The hub passes a servo motor's holding torque from a floating friction disc to the shaft. Take z = 0 where the shaft's flat begins, and count rearward.

The shaft seat is 5.97 mm in diameter and 3.9 mm long, with one flat 2.5 mm from the axis. The hub is bonded to it with retaining compound. The disc has a square hole, 12.06 mm across flats, with its corners cut to 16 mm. It lies from z 0.2 to 3.3, with a 0.3 mm chamfer at its front, and must slide 0.15 mm freely. A steel plate that doesn't turn starts at z 3.6.

The torque reaches 0.55 Nm either way. Hub and disc may turn no more than 0.4° against each other each way. The disc comes on from the rear inside a closed brake, so nobody can see the hole find the hub. Dry, warm, some lining dust. 60,000 a year.

A square with a flatted bore has one section nearly all the way through. It can be pressed from steel powder and sintered to size, with no broaching or milling.

It is 12.00 mm across flats, which leaves 0.03 mm on each side in the disc. The corners are rounded to 15.6 mm diameter, so contact reaches 5 mm from the middle of each flat and the play is 0.35° each way. The hole's corners stay clear.

The hub is 3.4 mm long, 0.2 mm short of the steel plate behind it. The last 0.5 mm is set in and tapered at 45°, so the disc finds it blind. That leaves 2.4 mm of full contact. At 0.55 Nm each flat carries about 40 N, or some 3.5 MPa on average.

The bore is 6.0 mm with its flat at 2.53 mm. This flat meets the end of the shaft's flat, which stops the hub at z = 0. The fit is loose: dry, the hub could slide back onto the steel plate, and turn over 1° each way on the shaft. The retaining compound holds it forward and takes up that play.

CAD program (build123d, mm):

```python
"""Brake hub."""

from build123d import *

SLIP = 0.03
HUB_SEAT_D = 6
TAIL_END_D = 5
HUB_AF = 12
HUB_CORNER_D = 15.6
HUB_T = 3.4
HUB_LEAD_IN = 0.5


def hub_square(less=0):
    with BuildSketch() as sketch:
        Rectangle(HUB_AF - 2 * less, HUB_AF - 2 * less)
        Circle(HUB_CORNER_D / 2 - less, mode=Mode.INTERSECT)
    return sketch.sketch


with BuildPart() as hub:
    extrude(hub_square(), amount=HUB_T - HUB_LEAD_IN)
    extrude(Pos(0, 0, HUB_T - HUB_LEAD_IN) * hub_square(0.15), amount=HUB_LEAD_IN, taper=45)
    with BuildSketch():
        Circle(HUB_SEAT_D / 2)
        with Locations((0, TAIL_END_D / 2 + SLIP)):
            Rectangle(HUB_SEAT_D, 1, align=(Align.CENTER, Align.MIN), mode=Mode.SUBTRACT)
    extrude(amount=HUB_T, mode=Mode.SUBTRACT)

result = hub.part
```
